This part holds a quarter-turn water valve together inside a tap's body, 50,000 a year; lengths in mm run from the body's flat seat. The body has a 23 chamber to 13.5 for the outflow, G1/2 thread to 21, a 21.4 bore for an 18 x 1.8 O-ring to 24 and its end face there, while a cover grips M24 x 1 between 27.5 and 31; a plumber tightens the part from the front to 15 N m. It receives a seal (16.8 across, squeezed to 4), a 14.8 fixed disc to 6.5 with two 2.8 wide tabs reaching 8.1 off centre, a turning disc to 9.5, and a stem with 4 thick wings, 14.5 across, to 17.5, a 12.5 collar and washer to 20.5, then a 9.95 shank with O-rings (7.5 x 1.5, grooves 7.6) at 25 and 30 and a clip at 36.3; it must stop the stem at 0 and 90 degrees against 6 N m.

Most of it is round and must be concentric, so it is turned from brass bar, then milled and broached. A 23.8 mm rim lands on the body's end face and fixes the seal's squeeze, while the wet end stays 0.2 mm off the seat. The seal's bore is 16.6 mm, wider than the keyways behind it, so the seal is backed all round.

Two windows, from 8 to 13 mm, let the water out past the turning disc. The stops are what the broach leaves between the 12.7 and 14.9 mm circles. Each wing bears on about 4.2 mm² at 6.5 mm radius: 6000 / (2 x 6.5 x 4.2) = 110 MPa, which brass bar stands. Behind them, a recess 15 mm across and 3 mm wide gives the broach's chips somewhere to go.

The 10 mm stem bore squeezes its O-rings by 20 per cent. A 17 mm hexagon takes an ordinary spanner.

CAD program (CadQuery, mm):

```python
"""Housing."""

import math

import cadquery as cq

G12_D = 20.955
M24_D = 24
THREAD_LEAD = 0.7
BARREL_FRONT = 24
PIPE_LEAD = 1.3
CHAMBER_END = 13.5
MOUTH_START = 21
RELIEF_D = 22.5
RING_LEAD, RING_LEAD_L = 0.4, 1  # lead-in for O-rings
HOUSING_D, HOUSING_END = 18.3, 0.2
NECK_D = 18.4  # under the 18 x 1.8 O-ring
RIM_D, RIM_END, RIM_RELIEF_W, HEX_START = 23.8, 26, 1.5, 31  # the plain rim seats on the body
HEX_AF, HOUSING_TOP = 17, 36
SEAL_BORE, SEAL_LEAD, SEAL_LEAD_L = 16.6, 0.25, 0.6  # wider than the keyways, so that it backs the seal all round
DISC_BORE, DISC_BORE_END = 15, 13
COLLAR_BORE, COLLAR_BORE_END = 12.7, 20.5
STEM_BORE = 10
WINDOW_W, WINDOW_FLOOR = 5, 5.5  # the floor is measured from the axis
KEYWAY_W, KEYWAY_AT, KEYWAY_END = 3, 6.7, 6.8
STOP_R, STOP_END = 7.45, 17.5
CHIP_ROOM_W = COLLAR_BORE_END - STOP_END  # runs up to the thrust face, to clear the washer's gate vestige
SEAL_FITTED = 4
WING_T = 4


def radial(*points):
    """Corners of a half section, from (diameter, length) pairs."""
    return [(d / 2, z) for d, z in points]


def groove(d, floor_d, start, width):
    """The ring that a grooving tool takes out of a shaft of diameter d."""
    return cq.Workplane("XY", origin=(0, 0, start)).circle(d / 2 + 1).circle(floor_d / 2).extrude(width)


housing = (
    cq.Workplane("XZ")
    .polyline(radial((SEAL_BORE + 2 * SEAL_LEAD, HOUSING_END), (HOUSING_D, HOUSING_END), (HOUSING_D, CHAMBER_END), (G12_D, CHAMBER_END + PIPE_LEAD),
                     (G12_D, MOUTH_START), (NECK_D, MOUTH_START), (NECK_D, BARREL_FRONT), (RIM_D, BARREL_FRONT), (RIM_D, RIM_END), (M24_D, RIM_END),
                     (M24_D, HEX_START - THREAD_LEAD), (M24_D - 2 * THREAD_LEAD, HEX_START), (STEM_BORE, HEX_START),
                     (STEM_BORE, COLLAR_BORE_END + RING_LEAD_L), (STEM_BORE + 2 * RING_LEAD, COLLAR_BORE_END),
                     (DISC_BORE, STOP_END + CHIP_ROOM_W), (DISC_BORE, STOP_END), (COLLAR_BORE, STOP_END),
                     (COLLAR_BORE, DISC_BORE_END), (DISC_BORE, DISC_BORE_END), (DISC_BORE, SEAL_FITTED), (SEAL_BORE, SEAL_FITTED),
                     (SEAL_BORE, HOUSING_END + SEAL_LEAD_L)))
    .close()
    .revolve(360, (0, 0, 0), (0, 1, 0))
    .cut(groove(M24_D, RELIEF_D, RIM_END, RIM_RELIEF_W))
)

# spanner hexagon
hexagon = (
    cq.Workplane("XY", origin=(0, 0, HEX_START))
    .polygon(6, HEX_AF / math.cos(math.pi / 6))
    .circle(STEM_BORE / 2)
    .extrude(HOUSING_TOP - HEX_START)
)
housing = housing.union(hexagon)

# the wings swing between two stops
stop_at = (WING_T + STOP_R) / 2
stops = (
    cq.Workplane("XY", origin=(0, 0, DISC_BORE_END))
    .pushPoints([(stop_at, -stop_at), (-stop_at, stop_at)])
    .rect(STOP_R, STOP_R)
    .extrude(STOP_END - DISC_BORE_END)
)
swing = (
    cq.Workplane("XY", origin=(0, 0, DISC_BORE_END))
    .circle(STOP_R)
    .extrude(STOP_END - DISC_BORE_END)
    .cut(stops)
)
housing = housing.cut(swing)

# keyways for the fixed disc
keyways = cq.Workplane("XY").slot2D(2 * KEYWAY_AT + KEYWAY_W, KEYWAY_W, 90).extrude(KEYWAY_END)
housing = housing.cut(keyways)

# outlet windows
windows = (
    cq.Workplane("XY", origin=(0, 0, DISC_BORE_END - WINDOW_W))
    .rarray(2 * WINDOW_FLOOR + HOUSING_D, 1, 2, 1)
    .rect(HOUSING_D, HOUSING_D)
    .extrude(WINDOW_W)
)
housing = housing.cut(windows)

result = housing
```
